Design the lower cover of a servo's case, 50,000 a year. Dimensions are in mm from the centre of its underside, z up.

- Sleeve above: joint at z 5, 20.2 x 40.5 outside, 17.8 x 38.1 inside.
- Circuit board, 17.4 x 17 x 1: centre y -7.8, underside z 6. This cover supports it; the sleeve's ledges stop it at z 7.15.
- Motor, 17 diameter, at y 9.6: its end is at z 3.6, its live tags and wires reach z 1.9.
- Four 2 mm screws enter from below at (±7.7, ±17.85) and clamp the case. Heads are 3.8 across and 1.3 high and may not stand below z 0.
- Cable boot in the -y wall: neck 5.4 x 3.1, which the case screws squeeze into an opening 5.4 x 2.8 centred at z 4.4, the opening's top 0.8 in the sleeve; inner flange 7 x 4, 1 thick.

It must pass a 20.7 x 41 frame opening and keep out dust.

The live motor tags come close to the floor, so the cover should insulate. With this many seats at 50,000 a year I mould it in PA6-GF30, parted at the joint.

The floor is 1.2 mm thick, 0.7 mm below the tags. A lip rises 1.8 mm into the sleeve with 0.1 mm of play a side. Its inner faces are 16 mm apart, which would foul the 17 mm motor, so the lip is left out in bays beside it and the wall is thinned. Another bay takes the boot's flange.

The lip is stepped down to z 6 over a length of 17.3 mm. The board rests there on about 0.7 mm at each side and has 0.15 mm of play at each end.

The screw heads lie in corner notches 1.4 mm deep, so they stay 0.1 mm inside the underside. Solid posts above the notches carry the clamping force, and the floor steps up round them to keep its thickness. The wall is notched for the boot's neck.

The model, in CadQuery:

```python
"""Bottom cover."""

import math
import cadquery as cq

WIDTH = 20.2
LENGTH = 40.5
SLEEVE_Z = 5
SLEEVE_CORNER_R = 1
DRAFT, SHORT_DRAFT = 0.5, 1
WALL, INSIDE_R = 1.2, 0.3
INNER_W, INNER_L = WIDTH - 2 * WALL, LENGTH - 2 * WALL
LIP = 0.8
LIP_PLAY = 0.1
LIP_LEAD = 0.3
PORT_D = 2.4  # screw channels in the corners of the sleeve
SCREW_DX, SCREW_DY = INNER_W - PORT_D, INNER_L - PORT_D
SCREW_HOLE_D = 2.2
POST_R = 2
NOTCH, NOTCH_R, NOTCH_Z = 4.4, 1.5, 1.4  # corner notches for the screw heads
BASE_BEVEL, BASE_BEVEL_H = 0.5, 1.2

# pitch diameters of the gears
FINE, COARSE = 0.3, 0.4
MOTOR_PINION_D = FINE * 12
WHEEL_1_D = FINE * 46
PINION_3_D = COARSE * 13
OUTPUT_WHEEL_D = COARSE * 42
OUTPUT_Y = -10.1
CENTRE_Y = OUTPUT_Y + (OUTPUT_WHEEL_D + PINION_3_D) / 2  # the axis that WHEEL_1 and PINION_3 share
MOTOR_Y = CENTRE_Y + (WHEEL_1_D + MOTOR_PINION_D) / 2
MOTOR_BAY = 8
BOARD_L = 17
BOARD_T = 1
BOARD_Y, BOARD_Z, BOARD_PLAY = -7.8, 6, 0.15
BASE_LIP_Z = 6.8
BOOT_Z = 4.4
BOOT_FLANGE_W = 7
BOOT_NECK_W, BOOT_NECK_H, BOOT_INNER_T = 5.4, 2.8, 1  # the opening in the case
UP = (True, True, False)


def at(z, y=0):
    """A workplane by its height in the case."""
    return cq.Workplane("XY", origin=(0, y, z))


def rounded(plane, width, length, radius):
    """Rectangles with round corners, one at each point of the workplane."""
    return plane.rect(width - 2 * radius, length - 2 * radius).offset2D(radius)


def drafted(width, length, y=0):
    """A prism that narrows away from the top of the lip."""
    return at(BASE_LIP_Z, y).rect(width, length).extrude(-(BASE_LIP_Z - WALL), taper=DRAFT)


def lip_outline(play=LIP_PLAY):
    """A locating lip; its corners are open for the screws."""
    height = BASE_LIP_Z - SLEEVE_Z
    corners = rounded(at(SLEEVE_Z).rarray(INNER_W, INNER_L, 2, 2), 2 * PORT_D, 2 * PORT_D, PORT_D / 2)
    return (
        at(SLEEVE_Z)
        .rect(INNER_W - 2 * play, INNER_L - 2 * play)
        .extrude(height)
        .cut(corners.extrude(height))
    )


def room_outline(inset):
    """The room inside the walls, less the four screw posts; in a bay the wall has no lip."""
    post = 2 * POST_R + PORT_D
    posts = rounded(at(BASE_LIP_Z).rarray(INNER_W, INNER_L, 2, 2), post, post, POST_R)
    return (
        drafted(INNER_W - 2 * inset, INNER_L - 2 * inset)
        .union(drafted(INNER_W, MOTOR_BAY, MOTOR_Y))
        .union(drafted(MOTOR_BAY, INNER_L - 2 * MOTOR_Y, MOTOR_Y))
        .union(drafted(BOOT_FLANGE_W + 0.4, 2 * BOOT_INNER_T, BOOT_INNER_T - INNER_L / 2))
        .faces("<Z")
        .edges()
        .fillet(INSIDE_R)
        .cut(posts.extrude(-(BASE_LIP_Z - WALL), taper=-DRAFT))
    )


# the sleeve, with a bevel round its base
slope = math.tan(math.radians(DRAFT))
inset = (SLEEVE_Z - BASE_BEVEL_H) * slope
bevel_angle = math.degrees(math.atan(BASE_BEVEL / BASE_BEVEL_H + slope))
cover = rounded(at(SLEEVE_Z), WIDTH, LENGTH, SLEEVE_CORNER_R).extrude(-(SLEEVE_Z - BASE_BEVEL_H), taper=DRAFT)
bevel = rounded(
    at(BASE_BEVEL_H), WIDTH - 2 * inset, LENGTH - 2 * inset, SLEEVE_CORNER_R - inset
).extrude(-BASE_BEVEL_H, taper=bevel_angle)
cover = cover.union(bevel)

lip = lip_outline().faces(">Z").edges().filter(lambda e: e.Length() > WIDTH / 2).chamfer(LIP_LEAD)
cover = cover.union(lip).cut(room_outline(LIP + LIP_PLAY))

# the floor steps up over the notches of the screw heads
steps = (
    rounded(at(WALL).rarray(WIDTH, LENGTH, 2, 2), 2 * (NOTCH + WALL), 2 * (NOTCH + WALL), NOTCH_R + WALL)
    .extrude(NOTCH_Z)
    .intersect(at(0).box(INNER_W, INNER_L, BASE_LIP_Z, centered=UP))
)
notches = rounded(at(0).rarray(WIDTH, LENGTH, 2, 2), 2 * NOTCH, 2 * NOTCH, NOTCH_R).extrude(
    NOTCH_Z, taper=SHORT_DRAFT
)
cover = cover.union(steps).cut(notches)
cover = cover.cut(at(0).rarray(SCREW_DX, SCREW_DY, 2, 2).circle(SCREW_HOLE_D / 2).extrude(BASE_LIP_Z))

# the board lies in a step of the lip
cover = cover.cut(at(BOARD_Z, BOARD_Y).box(WIDTH, BOARD_L + 2 * BOARD_PLAY, BOARD_T, centered=UP))
cover = cover.cut(
    at(BOARD_Z, -SCREW_DY / 2)
    .pushPoints([(-INNER_W / 2, 0), (INNER_W / 2, 0)])
    .box(2 * PORT_D, 2 * POST_R, BOARD_T, centered=UP)
)
cover = cover.cut(
    at(BOOT_Z - BOOT_NECK_H / 2, -LENGTH / 2).box(BOOT_NECK_W, 4 * WALL, BOOT_NECK_H, centered=UP)
)

result = cover
```
